This pulley lifts a robot's column by an HTD 5M belt, 12 mm wide. If it slips on its shaft, the column falls on someone's hand.

Column and load weigh 50 N. The shaft gives 0.91 N m continuously and 2.7 N m at peak, and the column must reach 0.5 m/s at a shaft speed below 1,000 rpm. The holding brake acts on the same shaft.

The shaft's seat is 14 mm in diameter and 26 mm long, with thinner steps at both ends, so there is no shoulder. The pulley sits in a housing gap of 29 mm, and the belt's middle is 18 mm from the front cheek. The shaft is pushed in after the pulley. Two flanged idlers guide the belt on both sides of the pulley; their rims come to 17.8 mm from the shaft's centre. 150 a year.

Tooth count comes first. Twenty teeth would give 0.91 / 0.0159 = 57 N, hardly more than the 50 N weight. Fourteen would leave 1.4 mm of metal between tooth root and bore. Sixteen give 72 N, leave 3 mm, and need only 375 rpm for 0.5 m/s.

I turn the blank from 6061 and mill the teeth from the open end. The toothed part is 14 mm wide for the 12 mm belt. There is one flange, 28 mm across, on the hub side; the idlers guide the belt as well.

A set screw could work loose, so the 26 mm hub has a 3.5 mm hole right through for a spring pin that also crosses the shaft. At peak each end of the pin carries 2.7 N m / 14 mm, about 195 N. The pin also fixes the pulley lengthways, which the shaft can't do. The hub points to the front cheek, where there is more room, and stops 3 mm short of it.

CAD program (CadQuery, mm):

```python
"""Z lift pulley."""

import math
import cadquery as cq

# HTD5 belt
PITCH, CORD, GROOVE, DEPTH, FLANGE = 5, 0.57, 3.2, 2.2, 2

# Lift pulley
TEETH, WIDTH, BORE, HUB, HUB_L = 16, 14, 14, 26, 7
CROSS_PIN_D = 3.5
FLANGE_T = 1
LEAD_IN = 0.4

tip = round(TEETH * PITCH / math.tau - CORD, 2)
flange = round(tip + FLANGE)
top = WIDTH / 2
hub_end = -top - FLANGE_T - HUB_L
hub_middle = -(WIDTH + HUB_L) / 2 - FLANGE_T
bore = BORE / 2

# (radius, z) of the blank from the toothed end to the hub; the belt runs at z = 0.
pulley_profile = [
    (tip, top),
    (tip, -top),
    (flange, -top),
    (flange, -top - FLANGE_T),
    (HUB / 2, -top - FLANGE_T),
    (HUB / 2, hub_end),
    (bore + LEAD_IN, hub_end),
    (bore, hub_end + LEAD_IN),
    (bore, top - LEAD_IN),
    (bore + LEAD_IN, top),
]

blank = (
    cq.Workplane("XZ")
    .polyline(pulley_profile)
    .close()
    .revolve(360, (0, 0, 0), (0, 1, 0))
)

tooth_grooves = (
    cq.Workplane("XY", origin=(0, 0, -top))
    .polarArray(tip - DEPTH + GROOVE, 0, 360, TEETH)
    .slot2D(2 * GROOVE, GROOVE)
    .extrude(WIDTH)
)

cross_pin_hole = (
    cq.Workplane("YZ", origin=(0, 0, hub_middle))
    .circle(CROSS_PIN_D / 2)
    .extrude(HUB, both=True)
)

result = blank.cut(tooth_grooves).cut(cross_pin_hole)
```
